A deburring line with belt conveyors needs one small threaded anchor for two jobs. In ten places it backs the screw that pushes a belt's tail bearing along its rail. In four it receives the screw that holds the cabinet's hood on its base.

- Screw: M8 in both jobs, its axis 15 mm from the steel face that carries the anchor.
- Push from a tail bearing: up to 2,000 N along the screw, away from the bearing.
- Room inside the smallest rail: 84 mm high, 42 mm deep from the web.
- On the base the anchor sits flush with the top of a 50 mm square tube.
- Indoors, with steel dust.
- 280 a year.

Two jobs share one M8 axis at 15 mm from the carrying face, so one symmetrical block serves both and cannot be fitted the wrong way round. I make it 30 mm square with the thread in the middle.

The bearing's push decides the thickness. 2,000 N at 15 mm from the weld is 30 N m. A section 30 mm wide and 10 mm thick has 30 × 10² / 6 = 500 mm³, so it sees 60 MPa, against 235 for S235. Ten millimetres also gives M8 eight full threads.

It is laser cut from plate, then drilled and tapped in a jig. S235 welds to rail and tube without preparation, and the lug is powder coated with the frame it belongs to. It fits the 84 × 42 mm rail with room for the weld.

The model, in FreeCAD:

```python
"""Tapped lug."""

import FreeCAD as App
import Part
from FreeCAD import Vector

LUG = 30
LUG_T = 10

hole = 8

block = Part.makeBox(LUG, LUG, LUG_T, Vector(-LUG / 2, -LUG / 2, 0))
block = block.cut(Part.makeCylinder(hole / 2, LUG_T + 2, Vector(0, 0, -1)))

result = block
Part.show(result)
```
